Close the back of a table clock, 2,000 a year, for rooms from 5 to 40 °C. The aluminium frame leaves an opening of 496.2 x 203.2 mm with 28.1 mm corners and a ledge 2 mm below its rear edge. Nothing may stand out past that edge.

All places are from the middle, seen from behind, x then y. M2.5 threads in the ledge: (0 and ±185, ±96.4) and (±242.9, 0). Ports reaching the rear: a 10 mm square jack at (-13, -34), an upright USB-C shell of 8.94 x 3.26 mm at (0, -34), a 9 x 7.2 mm terminal block at (13, -34). They can shift about 1 mm. Two buttons for a pin lie at (±17, 33) and a microphone at (-205, -81.5). A speaker at (0, 76.5) seals with foam round a 45 x 23 mm opening. Electronics inside draw up to 15 W, and fingers must stay out.

The cover is 2 mm ABS sheet, so it ends flush with the frame. One steel-rule die cuts outline, ports and slots together, which is far cheaper than a mould half a metre wide. A router then sinks eight recesses 1 mm deep for the screw heads.

ABS grows more than aluminium: at the end screws, 243 mm from the middle, about 0.33 mm for 20 degrees. Clamped, the sheet would buckle. It therefore slides under shoulder screws in open notches. Those in the middle of each side are 3.7 mm wide for a 3.5 mm shoulder and keep the cover centred; the other four are 5 mm wide. Every notch leaves 0.75 mm toward the middle. The shoulders are 1.1 mm long over the 1 mm of sheet left under each head, so nothing is clamped. The heads, 7 mm wide and 0.8 mm high, end 1.9 mm above the ledge, 0.1 mm below the frame's edge.

Port windows have 1.5 mm of room all round, more than the ports can shift. Sound and heat leave through three rows of seven slots, 3 mm wide, too narrow for a finger. Buttons and microphone get 3 mm holes.

The part in build123d (millimetres):

```python
"""Back cover. As seen from the rear."""

from build123d import *

LENGTH = 500
HEIGHT = 207
CORNER_R = 30
MID_Z = HEIGHT / 2
PROUD = 0.3  # the corners stand out from the rails, at the sides and in front
WALL = 1.6
RAIL_R = 0.4
SHEET, SHEET_MARGIN = 2, PROUD + WALL + RAIL_R
SHEET_ROOM, HEAD_ROOM = 0.8, 1  # taken off the cover's length; how far the ports can shift
SHEET_L, SHEET_H, SHEET_R = LENGTH - 2 * SHEET_MARGIN, HEIGHT - 2 * SHEET_MARGIN, CORNER_R - SHEET_MARGIN
COVER_L = SHEET_L - SHEET_ROOM
COVER_SCREW_INSET, COVER_SCREW_PITCH, COVER_SCREW_COUNT = 6.8, 185, 3
SHOULDER_D, COVER_PLAY, COVER_TRAVEL = 3.5, 0.1, 0.75
RECESS_W, RECESS = 10, 1  # sinks a screw's head into the cover
VENT_W, VENT_PITCH, PIN_HOLE = 3, 6.5, 3
PORT_PLAY = HEAD_ROOM + 0.5  # room round each port, more than it can shift
GRILLE_L, GRILLE_COUNT = 18, 7
VENT_L, VENT_COUNT, VENT_Z = 16, 7, (38, 124)
PORT_Y, PORT_PITCH = -34, 13
JACK_AT, USB_AT, TERMINAL_AT = [(k * PORT_PITCH, PORT_Y) for k in (-1, 0, 1)]
JACK_W = 10
USB_L = 8.94
USB_W = 3.26
TERMINAL_L = 9
TERMINAL_W = 7.2
PORT_R = 1.5
PORT_WINDOWS = [(at, length + 2 * PORT_PLAY, width + 2 * PORT_PLAY) for at, length, width in ((JACK_AT, JACK_W, JACK_W), (TERMINAL_AT, TERMINAL_L, TERMINAL_W))]
BUTTONS = {"SW1": (17, 33), "SW2": (-17, 33)}  # boot and reset, behind pin holes
MIC_X, MIC_Z = 205, 22  # inside the back cover, over a sound hole far from the speaker
COVER_PIN_HOLES = [*BUTTONS.values(), (-MIC_X, MIC_Z - MID_Z)]
SPEAKER_Z = 180
SLOT_ROWS = [(SPEAKER_Z, GRILLE_COUNT, GRILLE_L), *[(z, VENT_COUNT, VENT_L) for z in VENT_Z]]


def cover_screw_xs():
    return [(k - (COVER_SCREW_COUNT - 1) / 2) * COVER_SCREW_PITCH for k in range(COVER_SCREW_COUNT)]


def cover_screw_places():
    """In the back cover's plane, from its middle; the y of each points out to the nearest edge."""
    inset = PROUD + COVER_SCREW_INSET
    along = [Rot(0, 0, turn) * Pos(x, HEIGHT / 2 - inset) for turn in (0, 180) for x in cover_screw_xs()]
    return along + [Rot(0, 0, turn) * Pos(0, LENGTH / 2 - inset) for turn in (90, 270)]


def notch_width(place):
    in_middle = min(abs(place.position.X), abs(place.position.Y)) < 1
    return SHOULDER_D + 2 * (COVER_PLAY if in_middle else COVER_TRAVEL)


def cover_outline():
    """With a notch for each screw's shoulder."""
    with BuildSketch() as outline:
        RectangleRounded(COVER_L, SHEET_H, SHEET_R)
        for place in cover_screw_places():
            with Locations(place * Pos(0, -SHOULDER_D / 2 - COVER_TRAVEL)):
                RectangleRounded(notch_width(place), 2 * RECESS_W, PORT_R, align=(Align.CENTER, Align.MIN), mode=Mode.SUBTRACT)
    return outline.sketch


outline = cover_outline()
with BuildPart() as cover:
    with BuildSketch():
        add(outline)
        for z, count, length in SLOT_ROWS:
            with Locations((0, z - MID_Z)):
                with GridLocations(VENT_PITCH, 0, count, 1):
                    SlotOverall(length, VENT_W, rotation=90, mode=Mode.SUBTRACT)
        for at, length, width in PORT_WINDOWS:
            with Locations(at):
                RectangleRounded(length, width, PORT_R, mode=Mode.SUBTRACT)
        with Locations(USB_AT):
            SlotOverall(USB_L + 2 * PORT_PLAY, USB_W + 2 * PORT_PLAY, rotation=90, mode=Mode.SUBTRACT)
        with Locations(*COVER_PIN_HOLES):
            Circle(PIN_HOLE / 2, mode=Mode.SUBTRACT)
    extrude(amount=SHEET)
    with BuildSketch(Plane.XY.offset(SHEET)):
        with Locations(*[place * Pos(0, RECESS_W / 2) for place in cover_screw_places()]):
            SlotCenterToCenter(RECESS_W, RECESS_W, rotation=90)
    extrude(amount=-RECESS, mode=Mode.SUBTRACT)

result = cover.part
```
